Operators set product carriers down on a holder of phenolic laminate, 18 mm thick. Near its left and right edges we want posts that guide the carrier's edge for the last few millimetres.

Each post goes into a reamed 6 mm H7 hole, square to the holder's top face, and must not work loose or sink in when it is knocked. Carriers are up to 8 mm thick, and their edge should meet a straight side over that height. A clumsy placing puts about 50 N sideways on the top of a post.

Posts are touched all day with bare hands, in a dry assembly room, and must not mark the products with rust or coating. With eight in a machine and 300 machines, that is 2,400 a year.

A round post with a shoulder is a plain bar-turning job, and 303 stainless cuts freely and needs no coating; it is only tumbled and passivated.

The head is 10 mm across, so its shoulder overlaps the 6 mm hole by 2 mm all round and stops the post from sinking. It stands 12 mm high: 9 mm straight for the 8 mm carrier, then a 3 mm cone that narrows to 6 mm and leads the edge in.

The shank is 12 mm long and knurled to 6.05 mm, which gives 0.05 mm of grip in the laminate. A 1 mm taper at its tip starts it straight. At the shoulder, 50 N × 12 mm on a 6 mm shank is about 28 MPa, far below what the steel bears.

The model, in CadQuery:

```python
"""Fixture post."""

import cadquery as cq

POST_D = 10
POST_H = 12

result = (
    cq.Workplane("XZ")
    .polyline([
        (0, -12),
        (2.5, -12),
        (3.025, -11),
        (3.025, 0),  # the shank is knurled
        (POST_D / 2, 0),
        (POST_D / 2, POST_H - 3),
        (POST_D / 2 - 2, POST_H),
        (0, POST_H),
    ])
    .close()
    .revolve(360, (0, 0, 0), (0, 1, 0))
)
```
